Please design the bearing on which a desk lamp's arm turns. Heights are above the desk.

The arm's steel post has a 9.92 mm journal. Its 15 mm shoulder rests on your part at 45.5, and a 10 x 16 mm shim ring presses up against its lower end at 16.2. Springs squeeze the two together with 500 N, and the post drags on your part with about 0.7 N m, which must not turn it. At full reach, with a hand on the lamp, the arm bends the post with about 4 N m.

Your part also clamps the base together. The top sheet lies at 41.2 to 42 and has a 16.3 mm hole with two flats 14.3 apart. Below it an iron weight has a 16.5 mm hole and a machined seat, 29 mm across, that faces down at 32.7.

The joint is greased, moves by hand, and must feel free of shake. 20,000 a year.

A greased steel journal runs well in brass, and free-cutting C360 turns quickly, so the part is turned from bar and then milled.

The bore is 10 mm, which gives 0.08 mm of play. It runs the full 29.3 mm between shoulder and shim ring. The 4 N m then acts as two pressure zones about 19.5 mm apart, 205 N each, or 205 / (10 x 14.6) = 1.4 MPa on average.

A 26 mm flange, 3.5 mm thick, covers the hole in the sheet and sets the shoulder's height. The shank is threaded M16 x 1.5, so that one nut on the iron seat clamps sheet and weight under the flange. Two flats, 14 mm apart, key the bush in the sheet's hole against both the nut and the drag of the post. They leave 2 mm of wall to the bore. The lower end has a 1.2 mm chamfer to start the nut, and the flange's top edge is rounded by 1.5 mm.

The part in FreeCAD (millimetres):

```python
"""Swivel bush."""

import FreeCAD as App
import Part
from FreeCAD import Vector

BASE_H = 42
FLANGE_D, FLANGE_T = 26, 3.5
BUSH_THREAD = 16
BUSH_CHAMFER = 1.2
BUSH_BORE = 10
BUSH_FLATS, BUSH_END = 14, 16.2  # two flats key the bush in the top sheet
POST_SEAT = BASE_H + FLANGE_T

profile = [
    Vector(0, r, z)
    for r, z in [
        (BUSH_BORE / 2, BUSH_END),
        (BUSH_THREAD / 2 - BUSH_CHAMFER, BUSH_END),
        (BUSH_THREAD / 2, BUSH_END + BUSH_CHAMFER),
        (BUSH_THREAD / 2, BASE_H),
        (FLANGE_D / 2, BASE_H),
        (FLANGE_D / 2, POST_SEAT),
        (BUSH_BORE / 2, POST_SEAT),
    ]
]
bush = Part.Face(Part.makePolygon(profile + profile[:1])).revolve(
    Vector(0, 0, 0), Vector(0, 0, 1), 360
)
rim = [
    e
    for e in bush.Edges
    if isinstance(e.Curve, Part.Circle)
    and abs(e.Curve.Radius - FLANGE_D / 2) < 1e-6
    and abs(e.Curve.Center.z - POST_SEAT) < 1e-6
]
bush = bush.makeFillet(1.5, rim)

flats = [
    Part.makeBox(BUSH_THREAD, 2, BASE_H - BUSH_END, Vector(-BUSH_THREAD / 2, y, BUSH_END))
    for y in (-BUSH_FLATS / 2 - 2, BUSH_FLATS / 2)
]

result = bush.cut(flats).removeSplitter()
Part.show(result)
```
